The upper rotor of a 24 g indoor toy has two of these blades and turns clockwise, seen from above, at up to 3,500 rpm. It needs 600,000 a year.

From the blade's pivot, which is 9.8 mm from the mast:
- Holder: 2.6 mm post in a jaw 1.3 mm high. The jaw's walls lie 80° to each side and touch a circle of 2.2 mm radius round the pivot.
- The blade swings freely and folds when it hits something. To stay off a bar below, it must stop at 55° forward and 30° back.
- Above: the rotor's own bar, 91 mm long with weights 2.7 mm thick at its ends, crosses the mast 8.8 mm higher than the pivot, 27° ahead of the blades, and teeters by 14° each way. Its links rock the holder with it by up to 12°, so a blade folded forward goes down where the bar does. It passes under the bar, so the blade must lie low.
- Room: 70 mm outward.
- Lift: about 0.07 N per blade at full speed.
- The lower rotor, in this one's wash, has blades of the same plan with 14° pitch at the root and 12° at the tip, taken on the line out from the pivot. The two torques must cancel.
- It hits fingers and furniture.

Polypropylene bends on impact where a stiffer plastic would crack, and it moulds a cambered, twisted wing in one shot.

The blade reaches 61 mm from its pivot, with its greatest chord of about 14 mm near a quarter of the span, narrowing to the tip. The wing is 0.72 to 0.8 mm thick. Its pitch, taken on the line out from the pivot, runs from 13° to 11°, 1° less than the lower blade's, because the wash reduces the torque that the lower rotor takes. As the wing is cambered and lies mostly behind that line, its chord is steeper: about 19° at the widest and 14° near the tip.

The root is 1.15 mm thick, so it swings freely in the jaw. A 2.8 mm hole fits the post. The plastic beside the hole is at least 0.8 mm wide on each side, so the pull of some 2.3 N gives about 2.3 / (2 x 0.8 x 1.15) = 1.3 MPa.

The root's flanks flare by 25° in front and 50° behind. They meet the 80° jaw walls at 55° and 30°, so the stops need no extra piece.

The bar above comes closest at full teeter, to a blade folded some 25° forward. The underside of its weight is there 3.2 mm lower than the pivot. The rocked holder lowers the blade by 3.8 mm, and the play in the jaw lets it hang 1.1 mm more, while the top of its leading edge stands 0.6 mm higher than the root's mid-plane. That leaves 3.8 + 1.1 - 0.6 - 3.2 = 1.1 mm. In flight the lift takes up this play, but the spin then holds the blade straight out, well behind the bar.

The model, in build123d:

```python
"""Upper blade."""

import math
from build123d import *

LOWER, UPPER = 1, -1  # hand of a rotor: seen from above, the lower one turns anticlockwise
PLAY, PIVOT_PLAY = 0.1, 0.15  # round the post, on each side; of the root in the jaw's height, in all
JAW_ANGLE = 80  # of the walls that stop the blades
SWING = {LOWER: (80, 80), UPPER: (55, 30)}  # forward, back; within these an upper blade, hanging in its jaw, clears the lower bar by 1.9 at full teeter of both
JAW = 0.65
BLADE_POST_D = 2.6
BLADE_LONG, ROOT_R, ROOT_THICK, ROOT_END = 61, 2.2, 2 * JAW - PIVOT_PLAY, 2.7
LEADING_EDGE, LEADING_TIP, WIDEST_AT, TRAILING_WIDEST, TRAILING_TIP = 4.5, 4, 15, -9.6, -5.5
CONING = {LOWER: 1, UPPER: 0.3}  # as moulded: high enough for the bar below, low enough for the bar above
PITCH_TRIM = {LOWER: 0, UPPER: -1}  # the lower rotor works in the upper one's wash; so trimmed, their torques cancel
BLADE_ROWS = [(3.9, 0.55, 14, 28, 0.8), (30, -0.35, 13, 29, 0.72), (62, -1.6, 12, 30, 0.72)]


def sin(angle):
    return math.sin(math.radians(angle))


def cos(angle):
    return math.cos(math.radians(angle))


def polar(r, angle):
    return Vector(r * cos(angle), r * sin(angle))


def blade_sheet(hand, under=0):
    """The cambered sheet that a blade is cut from; with under, what lies between its middle surface and a flat that far below the root's mid-plane."""
    spans = (TRAILING_WIDEST - 4, 0, LEADING_EDGE + 4)
    sections = []
    for x, high, pitch, camber_r, thick in [(ROOT_END, 0, 0, 0, ROOT_THICK), *BLADE_ROWS]:
        def camber(off):
            if not camber_r:
                return [(hand * y, off) for y in spans]
            angle = pitch + PITCH_TRIM[hand]
            centre = Vector(camber_r * sin(angle), high + x * sin(CONING[hand]) - camber_r * cos(angle))
            return [(hand * y, centre.Y + math.sqrt((camber_r + off) ** 2 - (y - centre.X) ** 2)) for y in spans]

        top = camber(0 if under else thick / 2)
        bottom = [(hand * y, -under) for y in spans] if under else camber(-thick / 2)
        with BuildSketch(Plane.YZ.offset(x), mode=Mode.PRIVATE) as section:
            with BuildLine():
                for points, curved in ((top, camber_r), (bottom, camber_r and not under)):
                    ThreePointArc(*points) if curved else Line(points[0], points[-1])
                Line(top[0], bottom[0])
                Line(top[-1], bottom[-1])
            make_face()
        sections.append(section.sketch.face())
    with BuildPart() as sheet:
        extrude(sections[0], ROOT_END + ROOT_R + 4, dir=(-1, 0, 0))
        loft(sections[:2], ruled=True)
        loft(sections[1:])
    return sheet.part


hand = UPPER

at = lambda x, y: (x, hand * y)
shoulder = BLADE_ROWS[0][0]
front, back = (JAW_ANGLE - swing for swing in SWING[hand])  # the root's flanks flare by what the swing falls short of the jaw
front_foot, back_foot = polar(ROOT_R, 90 + front), polar(ROOT_R, -90 - back)
front_heel, back_heel = front_foot + polar(ROOT_END, front), back_foot + polar(ROOT_END, -back)
front_flank, back_flank = ([at(p.X, p.Y) for p in flank] for flank in ((front_foot, front_heel), (back_heel, back_foot)))
with BuildPart() as wing:  # the outline runs from the root along the leading edge, round the tip and back
    with BuildSketch():
        with BuildLine():
            ThreePointArc(back_flank[-1], at(-ROOT_R, 0), front_flank[0])
            Polyline(*front_flank, at(shoulder, LEADING_EDGE), at(BLADE_LONG - 9, LEADING_TIP))
            Bezier(at(BLADE_LONG - 9, LEADING_TIP), at(BLADE_LONG - 2.5, LEADING_TIP - 0.05), at(BLADE_LONG, 1), at(BLADE_LONG, TRAILING_TIP + 1.5))
            Bezier(at(BLADE_LONG, TRAILING_TIP + 1.5), at(BLADE_LONG, TRAILING_TIP), at(BLADE_LONG - 1.5, TRAILING_TIP - 0.15))
            Line(at(BLADE_LONG - 1.5, TRAILING_TIP - 0.15), at(WIDEST_AT + 2, TRAILING_WIDEST))
            Bezier(at(WIDEST_AT + 2, TRAILING_WIDEST), at(WIDEST_AT - 6, TRAILING_WIDEST - 0.85), at(WIDEST_AT - 3, -ROOT_R), at(shoulder + 1, -ROOT_R))
            Polyline(at(shoulder + 1, -ROOT_R), *back_flank)
        make_face()
        Circle((BLADE_POST_D + 2 * PLAY) / 2, mode=Mode.SUBTRACT)
    extrude(amount=BLADE_LONG / 4, both=True)
    add(blade_sheet(hand), mode=Mode.INTERSECT)

result = wing.part
```
